Please design the trim ring that frames a plumb vial in a spirit level, so the eye goes straight to the bubble. Heights are from the beam's web face, outward positive, in mm; radii are from the window's centre, and every outline is a circle with two flats.

The web's window has radius 25.65 and flats at ±22.45 (rear webs: 47.6 wide). Toward the flats the web's face is level only to ±19.5, then falls away, to −1.1 at ±23. Inside it a white cradle's rim, its top at −0.3, leaves radius 24, flats ±20.8, narrowing 1° with depth. The vial's front is at −7.5, 15 wide and 38 long, with the cradle's middle level with it, but for two ledges on the rear side that rise to −6 beyond ±17.3 along the vial; touch neither, as the vial is set to 0.03°. A cover lies on the web: its hole has radius 25.35, flats ±22.15, with a rebate underneath of radius 26.5, flats ±23.3, 1.2 deep. Its face is at +2.5, and yours should be flush. Nothing loads the ring but knocks. 120,000 a year, four per level.

The cover's rebate can hold the ring without screws or glue. So the ring has a 1.2 mm lip of radius 26.2 that lies on the web along its round sides and is trapped when the cover goes on. The rim inside it, radius 25.2, fills the cover's hole with 0.15 mm of play and ends flush.

From the rim a funnel runs 9.5 mm down to an eye 34 mm wide and 27.6 mm across the flats. It stops 0.5 mm short of the vial, so it can't push the vial out of true. The slope, about 33°, opens the view and also lets the part leave its mould without further draft.

It is injection moulded in ABS and painted silver. The gate sits on a flat that takes 0.5 mm off the lip, so a cut stub stays hidden in the rebate and doesn't hold the ring off centre.

CAD program (CadQuery, mm):

```python
"""Bezel. z = 0 is the beam's middle; the web's face, the brief's zero for heights, is at z = 15."""

from math import sqrt
import cadquery as cq

GAP = 0.1
GATE_FLAT = 0.5
WEB_Z = 15
SKIN = 2.5
FACE_Z = WEB_Z + SKIN
BEZEL_R = 25.2
BEZEL_RIM = 2
EYE_R = 17
FLAT = 3.2
LIP_R = 26.2
LIP_T = 1.2
EYE_Z = 8


def level_at(z):
    return cq.Workplane("XY", origin=(0, 0, z))


def window(radius, z):
    """A plumb window: round, with two flats."""
    y = radius - FLAT
    x = sqrt(radius**2 - y**2)
    return (
        level_at(z)
        .moveTo(x, -y)
        .threePointArc((radius, 0), (x, y))
        .lineTo(-x, y)
        .threePointArc((-radius, 0), (-x, -y))
        .close()
    )


def funnel(wall=0):
    """A bezel's funnel, or what lies a wall outside it."""
    eye = window(EYE_R + wall, EYE_Z).val()
    face = window(BEZEL_R - BEZEL_RIM + wall, FACE_Z).val()
    return cq.Workplane(obj=cq.Solid.makeLoft([eye, face]))


bezel = funnel(BEZEL_RIM - GAP)
for radius, height in ((BEZEL_R, SKIN), (LIP_R, LIP_T)):
    bezel = bezel.union(window(radius, WEB_Z).extrude(height))

# the lip's flat for the gate
gate = (
    cq.Workplane("YZ", origin=(LIP_R - GATE_FLAT, 0, 0))
    .rect(2 * LIP_R, 4 * FACE_Z)
    .extrude(2 * GATE_FLAT)
)
bezel = bezel.cut(gate).cut(funnel())

result = bezel
```
